- Fairing that turns with a small propeller under water, at up to 3,000 rpm, and closes the flow behind its hub.
- Datum: the hub's flat end, 42 mm across; lengths aft.
- The shaft's end, 4.8 mm across, stands out 3.9 mm and is the only thing to centre on.
- The same two M3 x 12 screws hold cone and hub, 10 mm either side of the axis. The hub takes 4 mm of their length, and the thread behind it is 5 mm deep.
- Water leaves the motor by two 3 mm holes at 10 mm radius, a quarter turn from the screws.
- A fixed guard ring with a 49.4 mm bore surrounds the first 3.9 mm. The slot between must stay under 4 mm, to keep fingers out.
- 30 mm of length is free. Ten a year.

Half an ellipsoid, 42 mm across and 26 mm long, continues the hub without a step. It also keeps the guard's slot small: 3.9 mm from its base the radius is still 20.8 mm, which leaves 3.9 mm to the ring. A straight cone of that length would have shrunk by 3 mm there and opened the slot to nearly 7 mm.

A blind 5.3 mm hole, 4.9 mm deep and countersunk, slips over the shaft's end and centres the cone. The screw heads sit in 6.2 mm bores, 3.5 mm above the base. Of 12 mm of screw, 3.5 goes through the cone and 4 through the hub, and 4.5 grips the 5 mm thread. Two 3 mm holes let the motor's water out.

Loads are slight, so PA12 will do. It is sintered with its axis upright, so that the bores come out round.

CAD program (OpenSCAD, mm):

```openscad
// Tail cone.

$fn = 96;

SIDES = [1, -1];  // either side of the axis
CLEAR_3 = 3.4;  // holes that screws pass through
PRINT_PLAY = 0.5;  // on the diameter, where a printed piece slips over or into another
HUB_D = 42;
HUB_END = 4;
TUBE_END = 40;
SHAFT_END_D = 4.8;
BUSH_FLANGE_T = 1;
END_PLAY = 0.2;
THRUST_T = 2;
BELL_END = 5;
PROP_SCREW_R = 10;
FLUSH_D = 3;
TAIL_SCREW_SEAT = 3.5;
TAIL_L = 26;
HEAD_ROOM = 6.2;
THRUST_FACE = TUBE_END + BUSH_FLANGE_T + END_PLAY / 2;
BELL_FLOOR = THRUST_FACE + THRUST_T;
BELL_BACK = BELL_FLOOR + BELL_END;
PROP_BACK = BELL_BACK + HUB_END;
SHAFT_BACK = 56;
PROP_SCREWS = [for (s = SIDES) [s * PROP_SCREW_R, 0]];
FLUSH_HOLES = [for (s = SIDES) [0, s * PROP_SCREW_R]];
eps = 0.01;

module make_cone(length) {
    rotate_extrude()
        polygon(concat(
            [[0, 0]],
            [for (i = [0 : $fn / 4]) let (a = i * 360 / $fn)
                [HUB_D / 2 * cos(a), length * sin(a)]]
        ));
}

// centres on the shaft's end
module shaft_hole() {
    r = (SHAFT_END_D + PRINT_PLAY) / 2;
    sink_r = SHAFT_END_D / 2 + 0.8;
    translate([0, 0, -eps])
        cylinder(r = r, h = SHAFT_BACK - PROP_BACK + 1 + eps);
    translate([0, 0, -eps])
        cylinder(r1 = sink_r + eps, r2 = 0, h = sink_r + eps);
}

module screw_hole() {
    translate([0, 0, -eps])
        cylinder(d = CLEAR_3, h = TAIL_L + eps);
    translate([0, 0, TAIL_SCREW_SEAT])
        cylinder(d = HEAD_ROOM, h = TAIL_L);
}

difference() {
    make_cone(TAIL_L);
    shaft_hole();
    for (at = PROP_SCREWS)
        translate(at) screw_hole();
    for (at = FLUSH_HOLES)
        translate([at[0], at[1], -eps])
            cylinder(d = FLUSH_D, h = TAIL_L + 2 * eps);
}
```
